Room air enters a barrel-shaped air cleaner through an opening in each side of its shell, and this panel fills one of them from behind, letting 250 m³/h through at no more than 4 m/s while keeping out anything thicker than 5 mm. Heights count from the shell's foot and angles from the opening's middle: the opening is 170 mm wide and 270 high with top corners of R35, and flares at R15 to 200 mm wide at the foot, the shell's inside radius is 222 mm, and flat tabs with M4 threads, whose edges reach a radius of 220.35 mm, stand at 0 degrees and height 26 and at ±8 degrees and height 291. Other tabs begin at ±28 degrees, nothing may hang below the foot, the surface is wiped with disinfectant, and we need 600 a year.

Only 1.65 mm lies between tabs and shell, so the panel is thin sheet: 1.5 mm DC01, laser-cut flat, rolled to an outer radius of 221.9 mm and powder coated against the disinfectant.

It spans 52 degrees, which laps the opening by about 12 mm on each side and stays clear of the next tabs. Only where the opening flares does the lap run out, and at the very foot it leaves a gap less than 0.3 mm high in each corner. At 302 mm high it covers the upper screws, which can clamp shell and panel together.

The air passes 96 upright slots of 4.2 x 50 mm. After coating they leave about 0.019 m², so 0.069 m³/s flows at 3.6 m/s. Four rows with 4 mm bridges tie the bars together; these are only 2.4 mm wide and would bend easily if they ran the whole height. All slots lie within the visible opening, clear of its rounded corners.

The part in CadQuery (millimetres):

```python
"""Intake panel. The shell's foot is at z = 248, its axis is the z axis, and the opening's middle faces +x."""

from math import cos, radians, sin
import cadquery as cq

BODY_R = 225
WALL = 3
SHELL_Z0 = 248
INTAKE_T, INTAKE_ARC, INTAKE_H, INTAKE_PLAY = 1.5, 52, 302, 0.1
INTAKE_SLOT, INTAKE_COLUMNS, INTAKE_STEP, INTAKE_ROWS = (4.2, 50), 24, 1.7, (314, 368, 422, 476)
SKIN_HOLE = 5.5
FLOOR_TAB_Z = 274
MID_TABS, MID_TAB_Z = (82, 98, 262, 278), 539


def polar(r, azimuth):
    return (r * cos(radians(azimuth)), r * sin(radians(azimuth)))


def rolled(outer_r, thickness, z0, height, arc):
    """A piece of a cylinder's wall, centred on azimuth 0."""
    inner_r = outer_r - thickness
    return (
        cq.Workplane("XY", origin=(0, 0, z0))
        .moveTo(*polar(inner_r, -arc / 2))
        .lineTo(*polar(outer_r, -arc / 2))
        .threePointArc((outer_r, 0), polar(outer_r, arc / 2))
        .lineTo(*polar(inner_r, arc / 2))
        .threePointArc((inner_r, 0), polar(inner_r, -arc / 2))
        .close()
        .extrude(height)
    )


INTAKE_R = BODY_R - WALL - INTAKE_PLAY
INTAKE_HOLES = [(0, FLOOR_TAB_Z), (MID_TABS[0] - 90, MID_TAB_Z), (MID_TABS[1] - 90, MID_TAB_Z)]

piece = rolled(INTAKE_R, INTAKE_T, SHELL_Z0, INTAKE_H, INTAKE_ARC)

# One upright column of slots, turned to each azimuth
skin = cq.Workplane("YZ", origin=(BODY_R, 0, 0))
column = (
    skin.pushPoints([(0, z) for z in INTAKE_ROWS])
    .slot2D(INTAKE_SLOT[1], INTAKE_SLOT[0], 90)
    .extrude(10, both=True)
)
for k in range(INTAKE_COLUMNS):
    azimuth = INTAKE_STEP * (k - (INTAKE_COLUMNS - 1) / 2)
    piece = piece.cut(column.rotate((0, 0, 0), (0, 0, 1), azimuth))

for azimuth, z in INTAKE_HOLES:
    hole = (
        cq.Workplane("YZ", origin=(BODY_R, 0, z))
        .circle(SKIN_HOLE / 2)
        .extrude(8, both=True)
        .rotate((0, 0, 0), (0, 0, 1), azimuth)
    )
    piece = piece.cut(hole)

result = piece
```
